The curved end covers of a robot's base must come off without tools. Each hangs from the underside of a plate, and needs a piece inside it that makes the connection.

Zero is the robot's middle at the plate's underside, y toward the cover. Two steel discs, 24 mm across and 1.52 thick, are fixed under the plate at x = ±70, y = 311. The piece holds two magnets, 20 × 5 mm, against them, and should also stop the cover from sliding about. The cover's inner face is at y = 334 in the middle, 327 at x = ±80 and 308 at x = ±150, and leans outward a little further down.

Room: a sensor mount lies 12.9 mm below the plate, and an air opening in the plate ends at y = 288.

The cover weighs under 0.5 kg. Indoor use. 100 pieces a year, for covers at both ends.

The cover's weight is only 5 N, but taking it off pulls against the magnets. A neodymium magnet of this size holds with up to about 60 N, so the two load the piece with up to 120 N. That is 0.2 MPa on the adhesive under each magnet. On the bonded outer face, 12 mm high and 18 mm from the magnets' middle, it is about 0.4 MPa at the edges. Both are low for an adhesive that suits these plastics. The outer face also has to follow a doubly curved cover. That suits a printed block: PETG by filament, with no tooling at 100 a year.

It is 220 mm wide and 12 mm high, which stays above the sensor mount. Its back is at y = 294, clear of the air opening. The outer face follows the cover with 0.08 mm for adhesive, and the long curved contact spreads the pull on the thin cover.

Each magnet sits in a stepped well. The lower step is 20.5 mm wide and ends 6.6 mm below the top; the upper one is 24.5 mm wide and 1.8 mm deep. The steel disc drops into the upper step and meets the magnet there. Its edge then locates the cover sideways, which a magnet's pull alone would do poorly. Under the magnet 5.4 mm of plastic remains.

The block prints on its flat underside with the wells open upward, so they need no support.

The model, in CadQuery:

```python
"""Cover rib. Its magnets hang the cover under the plate, whose steel discs drop into the recesses and locate it.

Here zero is on the floor under the robot's middle: the plate's underside is at z = 379.96, and the cover lies toward -Y.
"""

import math
import cadquery as cq

Z = cq.Vector(0, 0, 1)
GLUE_GAP = 0.08
BASE_H = 383
SKIN_T = 3
SKIN_X = 239
SKIN_ROWS = [(0, 331, 176), (110, 345, 231), (205, 349.5, 247), (310, 345, 229), (425, 330, 178)]  # height; how far out the middle lies, and the seam with the side cover
RIB_W = 220
RIB_H = 12
RIB_BACK = -294
RIB_MAGNETS = [(-70, -311), (70, -311)]
RIB_WELLS = (1.8, 6.6)
MAGNET_D = 20
TOP_T = 3.04
RAIL_TOP = BASE_H - TOP_T


def skin_row(z):
    """How far out the middle and the seam lie at this height: a curve through the rows."""
    weights = [math.prod((z - other[0]) / (row[0] - other[0]) for other in SKIN_ROWS if other is not row) for row in SKIN_ROWS]
    return [sum(w * row[k] for w, row in zip(weights, SKIN_ROWS)) for k in (1, 2)]


def plan_curve(z, inset):
    middle, seam = skin_row(z)
    rise = middle - seam
    half = [(0, 0), (80, 7), (150, 26), (186, 40 + 0.04 * rise), (214, 0.5 * rise + 18), (SKIN_X, rise), (SKIN_X + 11, 1.2 * rise + 8)]
    plan = cq.Edge.makeSpline(
        [cq.Vector(x, y - middle, z) for x, y in [(-x, y) for x, y in half[:0:-1]] + half],
        parameters=[-350, -310, -255, -200, -155, -80, 0, 80, 155, 200, 255, 310, 350],
    )
    return [plan.positionAt(k / 24) + Z.cross(plan.tangentAt(k / 24)) * inset for k in range(25)]


def plan_section(z, inset):
    points = plan_curve(z, inset)
    back = [points[-1], cq.Vector(points[-1].x, -60, z), cq.Vector(points[0].x, -60, z), points[0]]
    return cq.Wire.assembleEdges(
        [cq.Edge.makeSpline(points, parameters=list(range(25))), *(cq.Edge.makeLine(a, b) for a, b in zip(back, back[1:]))]
    )


def nose(inset=0):
    """The base's outer body ahead of the side covers, lofted through plan sections; the tail is the same, turned round."""
    return cq.Solid.makeLoft([plan_section(z, inset) for z in range(0, 421, 70)])


# A block that is bonded to the inside of a curved cover.
rib = (
    cq.Workplane("XY", origin=(0, -400, RAIL_TOP - RIB_H))
    .box(RIB_W, RIB_BACK + 400, RIB_H, centered=(True, False, False))
    .intersect(cq.Workplane(obj=nose(SKIN_T + GLUE_GAP)))
)

result = (
    rib.faces(">Z")
    .workplane(origin=(0, 0, RAIL_TOP))
    .pushPoints(RIB_MAGNETS)
    .cboreHole(MAGNET_D + 0.5, MAGNET_D + 4.5, RIB_WELLS[0], depth=RIB_WELLS[1])
)
```
